- Holds the right rear motor of a folding drone, and swings 120° forward to fold.
- Datum: hinge axis at the underside of the arm's root; the open arm runs toward −x, y to the tail side, z up the axis; mm.
- The body leaves z −0.3 to 11.7 for the root. Above is a 7.3 mm round socket, 3.1 deep from z 11.4.
- A steel hinge cartridge enters from below: 7.6 across, tapering 0.6° a side, z −1 to 10.4, with a 3.2 wide key reaching 5.4 toward −x. Its pin ends at z 11.4, and carries a clip 4.5 across that ends at z 10.9. In its mouth, up to z 0.5, a lug reaching 3.8 from the axis stays with the body while the arm turns.
- Motor foot: (−61.3, 6, 21.2), shaft leaning 14° to −y and 2° to the hinge. Three M1.6 threads, 1.7 deep, on a 4.8 radius; bell 18 across; the shaft's end turns 0.1 above the foot.
- Three 0.7 mm wires pass the root on its −y side.
- Loads: 2.3 N thrust, 26 N mm motor reaction, 150 N mm through the key when folding.
- 500,000 a year.

The motor sits 21 mm up and 61 mm out from a root that has only 12 mm of height, so the beam climbs as it leaves the hinge. PA6-GF30 is stiff enough for that, and moulding forms the root, beam and motor seat together.

The root is a barrel, 12.4 mm across and 11.4 high. The cartridge guides the arm. A 6.8 mm spigot on top turns in the body's socket with about 0.25 mm of play a side, and catches the arm when a knock tilts it that far. The cartridge's pocket has a keyway for the folding torque. A groove round the barrel takes the wires; about 1.2 mm of wall remains between it and the round pocket, and 0.9 mm at the keyway's end.

The wires go on in a channel along the beam, open to one side for laying in and closed by a cover. The wall behind it is about 1 mm.

The motor's seat is a round pod with a 1.3 mm floor, so 3 mm screws from below fill the foot's threads. A 4 mm hole clears the shaft. A blunt stub at the tip takes knocks before the motor does.

CAD program (build123d, mm):

```python
"""Right rear arm. It is drawn as the left one, toward +x, and mirrored at the end, so that it runs toward -x."""

import math
from functools import cache
from build123d import *

COVE = 0.6
BOND = 0.05  # a line of glue
ROTOR_CANT, ROTOR_LEAN = 6, 18
REAR_AT = (31, 57.5, 28.3)
REAR_LEAN = 5
REAR_YAW = 31
BARREL_D, BARREL_H, SPIGOT_D, SPIGOT_H = 12.4, 11.4, 6.8, 1.6
LEAD_GROOVE = (5, 5.6, 8.6)  # its radius, bottom and top
EAR_GAP = 0.3  # between the body under the root or the cartridge's shaft, and all that turns with the arm
CASE_D = 7.6
CASE_L = 11.4
CASE_DRAFT = 0.6
KEY_W = 3.2
KEY_R = 5.4
CAM_BASE = 1.5
SHAFT_END = 2.6
SHAFT_L = 12.4
CLIP_D = 4.5
CLIP_T = 0.5
REAR_PROUD = 1
COVER_SPLIT = -2
REAR_CHANNEL = 3.2
ARM_COVE = 0.8
CAP_T = 0.9
REAR_BEAM = [(2, 10.9, 2, 0.6, -3.9, 4.1), (8, 11.1, 8, 1.9, -3.8, 4.2), (14, 12.1, 14, 4, -3.6, 4.3), (21, 14.2, 21, 5.9, -3.4, 4.3), (34, 17.9, 34, 9.5, -3.2, 4.3), (46, 21.1, 46, 13.2, -3.1, 4.8),
             (51, 21.6, 51, 15.4, -3.1, 6.6), (55, 21.3, 55, 16.4, -2.8, 9.4), (59.5, 20.3, 59.5, 17.4, -1.2, 9)]
REAR_MOTOR = (61.3, 6, 21.2)
REAR_COVER = (6.8, 55)
POD_D, POD_H, POD_FLARE = 18.6, 6.4, 17
BELL_D = 18
MOTOR_SUNK = 1.6
MOTOR_FLOOR = 1.3
MOUNT_R = 4.8
SHAFT_RELIEF = 4  # the hole in an arm under the turning end of the shaft


def sin(degrees):
    return math.sin(math.radians(degrees))


def cos(degrees):
    return math.cos(math.radians(degrees))


def tan(degrees):
    return math.tan(math.radians(degrees))


ROTOR_AXIS = Vector(tan(ROTOR_CANT), -tan(ROTOR_LEAN), 1).normalized()
REAR_HINGE = Pos(REAR_AT) * Rot(REAR_LEAN, 0, 0)
REAR = REAR_HINGE * Rot(0, 0, REAR_YAW)  # the rear arm: z its hinge
REAR_ROTOR = Plane(REAR).to_local_coords(Vector(REAR_AT) + ROTOR_AXIS)
REAR_SEAT = Plane(REAR_MOTOR, Vector(0, 1, 0).cross(REAR_ROTOR), REAR_ROTOR).location
REAR_CASE = REAR * Pos(0, 0, -REAR_PROUD) * Rot(180, 0, 0) * Rot(0, 0, -90)
DOWN = (Align.CENTER, Align.CENTER, Align.MAX)
FACING = Plane.XZ  # sketches in x and z; its normal points to the nose


def inset(points, by):
    """An outline of (x, y, corner radius) drawn in by that much."""
    corners = [Vector(p[0], p[1]) for p in points]
    turn = math.copysign(1, sum(a.cross(b).Z for a, b in zip(corners, corners[1:] + corners[:1])))
    out = []
    for k, p in enumerate(points):
        a, b = (corners[k] - corners[k - 1]).normalized(), (corners[(k + 1) % len(points)] - corners[k]).normalized()
        moved = corners[k] + Vector(-(a.Y + b.Y), a.X + b.X) * (turn * by / (1 + a.dot(b)))
        radius = p[2] if len(p) > 2 else 0
        out.append((moved.X, moved.Y, max(radius - by * math.copysign(1, turn * a.cross(b).Z), 0.2) if radius else 0))
    return out


def outline(points, plane=Plane.XY):
    """A face on that plane from corners (x, y) or (x, y, radius)."""
    corners, runs = [Vector(p[0], p[1]) for p in points], []
    for k, p in enumerate(points):
        a, b = (corners[k - 1] - corners[k]).normalized(), (corners[(k + 1) % len(points)] - corners[k]).normalized()
        radius, half = p[2] if len(p) > 2 else 0, a.get_angle(b) / 2
        runs.append([corners[k] + a * (radius / tan(half)), corners[k] + (a + b).normalized() * (radius / sin(half) - radius), corners[k] + b * (radius / tan(half))] if radius else [corners[k]])
    edges = []
    for run, following in zip(runs, runs[1:] + runs[:1]):
        if len(run) == 3:
            edges.append(Edge.make_three_point_arc(*run))
        edges.append(Edge.make_line(run[-1], following[0]))
    face = Face(Wire(edges))
    return plane.location * (face if face.normal_at().Z > 0 else -face)


def oblong(x0, x1, y0, y1, radius=0):
    return [(x0, y0, radius), (x1, y0, radius), (x1, y1, radius), (x0, y1, radius)]


def prism(points, start, end, draft=0, plane=Plane.XY):
    """An outline carried from start to end along the plane's normal, narrowing by the draft."""
    if not draft:
        return Solid.extrude(outline(points, plane.offset(start)), plane.z_dir * (end - start))
    narrow = inset(points, abs(end - start) * tan(draft))
    return Solid.make_loft([outline(points, plane.offset(start)).outer_wire(), outline(narrow, plane.offset(end)).outer_wire()], ruled=True)


def coved(room, way, radius=COVE):
    """A pocket whose floor, the largest flat face that looks that way, runs into its walls with a radius."""
    room = room.solid()
    return room.fillet(radius, room.faces().filter_by(GeomType.PLANE).filter_by(lambda face: face.normal_at().dot(Vector(way).normalized()) > 0.9).sort_by(SortBy.AREA)[-1].edges())


def block(x0, x1, y0, y1, z0, z1):
    return Solid.make_box(x1 - x0, y1 - y0, z1 - z0, Plane((x0, y0, z0)))


def peg(start, end, d, draft=0):
    """A round pin, boss or hole from start to end, narrowing by the draft."""
    way = Vector(end) - Vector(start)
    plane = Plane(start, z_dir=way)
    return Solid.make_cone(d / 2, d / 2 - way.length * tan(draft), way.length, plane) if draft else Solid.make_cylinder(d / 2, way.length, plane)


def blend(rows, count):
    """Rows at even steps, on curves that pass through the given ones and never overshoot them."""
    steps = [math.hypot(b[0] - a[0], max(abs(v - u) for u, v in zip(a[1:], b[1:]))) for a, b in zip(rows, rows[1:])]
    rates = [[(v - u) / h for u, v in zip(a, b)] for a, b, h in zip(rows, rows[1:], steps)]
    slopes = [rates[0], *([2 * p * q / (p + q) if p * q > 0 else 0 for p, q in zip(a, b)] for a, b in zip(rates, rates[1:])), rates[-1]]
    out = []
    for i in range(count):
        s, k = i * sum(steps) / (count - 1), 0
        while k < len(steps) - 1 and s > steps[k]:
            s, k = s - steps[k], k + 1
        t, h = s / steps[k], steps[k]
        out.append([(1 + 2 * t) * (1 - t) ** 2 * a + t * (1 - t) ** 2 * h * p + t * t * (3 - 2 * t) * b + t * t * (t - 1) * h * q for a, b, p, q in zip(rows[k], rows[k + 1], slopes[k], slopes[k + 1])])
    return out


def ring(points, arcs):
    """A smooth closed curve inside its control points, in so many arcs; these meet in the middle of straight runs."""
    step, closed = len(points) // arcs, [*points, points[0]]
    return Wire([Edge.make_bspline(closed[k:k + step + 1], [0, 0, 0, *range(step - 1), *[step - 2] * 3], 3) for k in range(0, len(points), step)])


def flowing(sections, arcs=2):
    return Solid.make_loft([ring(points, arcs) for points in sections])


def beam(rows, count):
    """An arm's beam: crowned all round, so that it leaves the mould either way."""
    sections = []
    for x1, z1, x0, z0, y0, y1 in blend(rows, count):
        belly, up = Vector(x0, 0, z0), Vector(x1 - x0, 0, z1 - z0)
        w, h, r, crown = (y1 - y0) / 2, up.length / 2, min(1.6, up.length / 4), 0.12
        quarter = [(w, 0), (w, 0.3), (w - crown, h - r), (w - 2 * crown, h - 2 * crown), (w - r, h - crown), (0.5, h), (0, h)]
        around = [(a * u, b * v) for a, b, way in ((1, 1, 1), (-1, 1, -1), (-1, -1, 1), (1, -1, -1)) for u, v in quarter[::way][:-1]]
        sections.append([belly + up * ((h + v) / (2 * h)) + Vector(0, y0 + w + u, 0) for u, v in around])
    return flowing(sections, 4)


@cache
def rear_beam():
    return beam(REAR_BEAM, 26)


def tube(outer, inner, z0, z1):
    return peg((0, 0, z0), (0, 0, z1), outer) - peg((0, 0, z0), (0, 0, z1), inner)


MOUNT = [(MOUNT_R * cos(a), MOUNT_R * sin(a)) for a in (90, 210, 330)]
MOTOR_POCKET = [((MOUNT_R + 4) * cos(a), (MOUNT_R + 4) * sin(a), 2) for a in (90, 210, 330)]


def rear_side_view(x0, x1, below, above, radius):
    """An outline (x, z) that follows the rear beam between two stations, so far under its belly and its back."""
    rows = [row for row in blend(REAR_BEAM, 200) if x0 <= row[0] <= x1]
    rows = [rows[k * (len(rows) - 1) // 6] for k in range(7)]
    return [*((r[0], r[3] - below, radius * (k in (0, 6))) for k, r in enumerate(rows)), *((r[0], r[1] - above, radius * (k in (0, 6))) for k, r in enumerate(rows[::-1]))]


def rear_window(play=0.0):
    return prism(inset(rear_side_view(*REAR_COVER, 1.5, 1.35, 1.5), play), -COVER_SPLIT - 0.3 + play, 6, -1, FACING)


def rear_channel():
    """The cable channel behind the cover."""
    side = [(x, z, radius or 6) for x, z, radius in rear_side_view(REAR_COVER[0] + 0.8, REAR_COVER[1] - 0.6, -1.3, 1.6, 1.1)]
    return coved(prism(side, -COVER_SPLIT - 0.2, -REAR_CHANNEL, 1, FACING), (0, 1, 0), ARM_COVE)


def lead_groove():
    """The motor's lead lies in this groove round the barrel, and enters the arm through the cover."""
    radius, z0, z1 = LEAD_GROOVE
    return (tube(2 * radius + 5, 2 * radius, z0, z1) & block(-9, 9, -9, -2.7, 0, 12)) + prism([(4, z0), (12, z0 + 1), (13.4, z1 + 0.6), (4, z1)], 1, 6, plane=FACING).cut(peg((0, 0, 0), (0, 0, 12), 2 * radius), block(0, 6.4, -2.7, 0, 0, 12))


def pod_pockets():
    """From above the motor's pocket, and from below its screws' pocket, with a rebate for the cap that closes it."""
    turned = REAR_SEAT * Rot(0, 0, 180)
    under = MOTOR_SUNK - POD_H
    top = turned * prism(inset(MOTOR_POCKET, 0.05), 0, MOTOR_SUNK + 1, -POD_FLARE)
    bottom = REAR_SEAT * (peg((0, 0, -MOTOR_FLOOR), (0, 0, under), 13.4, -POD_FLARE) + peg((0, 0, under + CAP_T), (0, 0, under - 1), 15.9, -POD_FLARE))
    through = lambda x, y, d: Pos((turned * Pos(x, y, -MOTOR_FLOOR / 2)).position) * peg((0, 0, -1.6), (0, 0, 1.6), d)
    return top, bottom, [*(through(x, y, 2.15) for x, y in MOUNT), through(0, 0, SHAFT_RELIEF)]


REAR_WELL = (53.4, 1.6)


def lead_well():
    """From the rear motor's pocket along a slot, and down into the channel."""
    return Pos(REAR_WELL) * Rot(0, 0, 29) * (prism(oblong(-1.3, 6, -1.3, 1.3, 1.2), 26, 20.3, 1) + prism(oblong(-2.1, 1.35, -1.35, 1.35, 1.2), 26, 18.6, 1))


def case_pocket():
    """The cartridge's pocket in the barrel, with its keyway and room for its clip and its stop lug."""
    floor = -CASE_L - 2 * BOND
    lug_room = peg((0, 0, 0), (0, 0, -CAM_BASE - EAR_GAP), CASE_D + 2 * EAR_GAP, CASE_DRAFT)
    return REAR.inverse() * REAR_CASE * (peg((0, 0, 0), (0, 0, floor), CASE_D + 2 * BOND, CASE_DRAFT) + prism(oblong(-KEY_W / 2 - 0.12, KEY_W / 2 + 0.12, 2, KEY_R + 0.15), 0, floor, CASE_DRAFT)
                                         + peg((0, 0, 0), (0, 0, -CASE_L - CLIP_T - 0.3), CLIP_D + 0.5) + peg((0, 0, 0), (0, 0, -SHAFT_L - 0.3), SHAFT_END + 0.8) + block(-KEY_W / 2, KEY_W / 2, 2, 7.4, -REAR_PROUD - 1.2, 0) + lug_room)


def pod():
    """The rear motor's seat, with a bumper at the arm's tip."""
    with BuildPart() as part:
        with Locations((0, 0, MOTOR_SUNK)):
            Cylinder(POD_D / 2, POD_H, align=DOWN)
        chamfer(part.edges().filter_by(GeomType.CIRCLE), 0.35)
        add(peg((POD_D / 2 - 2, 0, MOTOR_SUNK - POD_H / 2), (POD_D / 2 + 1.7, 0, MOTOR_SUNK - POD_H / 2), 5.2, 18))
    return part.part


@cache
def make_left_rear_arm():
    with BuildPart() as arm:
        Cylinder(BARREL_D / 2, BARREL_H, align=(Align.CENTER, Align.CENTER, Align.MIN))
        fillet(arm.edges().filter_by(GeomType.CIRCLE), 0.4)
        add(peg((0, 0, BARREL_H), (0, 0, BARREL_H + SPIGOT_H), SPIGOT_D, 6))
        add(rear_beam())
        add(REAR_SEAT * pod())
        add(REAR_SEAT * peg((0, 0, MOTOR_SUNK), (0, 0, 6), BELL_D + 1, -35), mode=Mode.SUBTRACT)

        top, bottom, holes = pod_pockets()
        add([top, bottom, *holes, lead_well()], mode=Mode.SUBTRACT)
        add([rear_window(), rear_channel(), lead_groove(), case_pocket()], mode=Mode.SUBTRACT)
    return arm.part


left = make_left_rear_arm()

with BuildPart() as right:
    add(left)
    mirror(about=Plane.YZ, mode=Mode.REPLACE)

result = right.part
```
